Design the roll-control flap for a drone's left wing, 200 a year. It fills a bay 574 mm long at the trailing edge and swings 20° both ways. From the hinge line, its chord is 36 mm; the wing's section is 7.5 mm thick at the hinge and 1.4 mm at the rear edge. The hinge is a fabric tape, 12 mm wide and 0.3 mm thick, centred on the hinge line and lying parallel to the upper face, 1.1 mm below it. The wing's skin ends 0.4 mm ahead of the hinge line, and its rear spar 1 mm ahead. A control horn of 2.28 mm plate enters from below, 196 mm from the inner end, and reaches from 9 to 21 mm behind the hinge. Air load at 20 m/s gives 0.06 N m; a stalled servo can give 1.2 N m.

The flap is long, thin and driven at one point, so it needs stiffness in twist at low weight. A solid cedar wedge gives that: about 84 cm³, or 31 g at 0.37 g/cm³. It is routed from plain stock and painted, with no mould and no skins to bond.

It is 572 mm long, which leaves 1 mm at each end. The tape is bonded in a 0.4 mm kerf, 5.9 mm deep. Only 0.9 mm of wood covers it, so that edge is delicate until the tape is in.

The front face slopes back from 0.4 mm near the hinge to 3 mm at the lower face. Left square, its lower corner would swing about 1.8 mm ahead of the hinge line at 20° down and hit skin and spar. With the slope it stays behind the line.

The horn's slot is 2.48 mm wide and stops 1.1 mm below the upper face, which stays whole.

The part in FreeCAD (millimetres):

```python
"""Left aileron."""

import math
import FreeCAD as App
import Part
from FreeCAD import Vector

BOND = 0.18  # bond line on a shell's free inner face
SKIN_WALL, WING_EDGE = 0.8, 0.7
AILERON_L = 572
AILERON_CHORD = 36
UPPER_SLOPE, LOWER_SLOPE = 0.138, 0.031  # of the wedge ahead of the trailing edge
HINGE_GAP = 0.4
STRIP_W = 12
STRIP_T = 0.3
STRIP_TILT, STRIP_KERF, AILERON_RELIEF = math.degrees(math.atan(UPPER_SLOPE)), 0.4, 3  # the strip lies along the upper face, in a saw kerf
HINGE_Z = WING_EDGE + AILERON_CHORD * UPPER_SLOPE - SKIN_WALL - BOND - STRIP_T / 2
LINK_SPAN = 196
HORN_T = 2.28
HORN_TAB = (9, 21)
ARM_T = 2
HORN_SHIFT = (ARM_T - HORN_T) / 2
HORN_SPAN = LINK_SPAN + HORN_SHIFT


def wedge_top(x):
    """Upper face of the wing near the aileron, in the hinge frame."""
    return WING_EDGE + (AILERON_CHORD - x) * UPPER_SLOPE - HINGE_Z


def wedge_bottom(x):
    return -WING_EDGE - (AILERON_CHORD - x) * LOWER_SLOPE - HINGE_Z


def rounded(length, width, radius):
    x, y = length / 2 - radius, width / 2 - radius
    corners = [(x, y, 0), (-x, y, 90), (-x, -y, 180), (x, -y, 270)]
    arcs = [Part.makeCircle(radius, Vector(cx, cy, 0), Vector(0, 0, 1), angle, angle + 90)
            for cx, cy, angle in corners]
    edges = []
    for i, arc in enumerate(arcs):
        edges += [Part.makeLine(arcs[i - 1].Vertexes[-1].Point, arc.Vertexes[0].Point), arc]
    return Part.Face(Part.Wire(edges))


def aileron_section():
    """Points in the strip's frame, at y = 0. Its nose is relieved below the hinge."""
    wedge = [(HINGE_GAP, wedge_top(HINGE_GAP)), (HINGE_GAP, -1), (AILERON_RELIEF, wedge_bottom(AILERON_RELIEF)),
             (AILERON_CHORD, wedge_bottom(AILERON_CHORD)), (AILERON_CHORD, wedge_top(AILERON_CHORD))]
    tilt = App.Rotation(Vector(0, -1, 0), STRIP_TILT)
    return [tilt.multVec(Vector(x, 0, z)) for x, z in wedge]


def horn_slot():
    slot = rounded(HORN_TAB[1] - HORN_TAB[0] + 3.4, HORN_T + 0.2, 1.1)
    return slot.translated(Vector(sum(HORN_TAB) / 2 + 0.6, HORN_SPAN, 0))


def make_right_aileron():
    """The hinge strip is bonded in a kerf, the horn in a slot from below."""
    points = aileron_section()
    aileron = Part.Face(Part.makePolygon(points + points[:1])).extrude(Vector(0, AILERON_L, 0))
    kerf_w = STRIP_W + 0.6
    kerf = Part.makeBox(kerf_w, AILERON_L, STRIP_KERF, Vector(-kerf_w / 2, 0, -STRIP_KERF / 2))
    aileron = aileron.cut(kerf)
    return aileron.cut(horn_slot().extrude(Vector(0, 0, -10)))


part = make_right_aileron()

result = part.mirror(Vector(0, 0, 0), Vector(0, 1, 0))
Part.show(result)
```
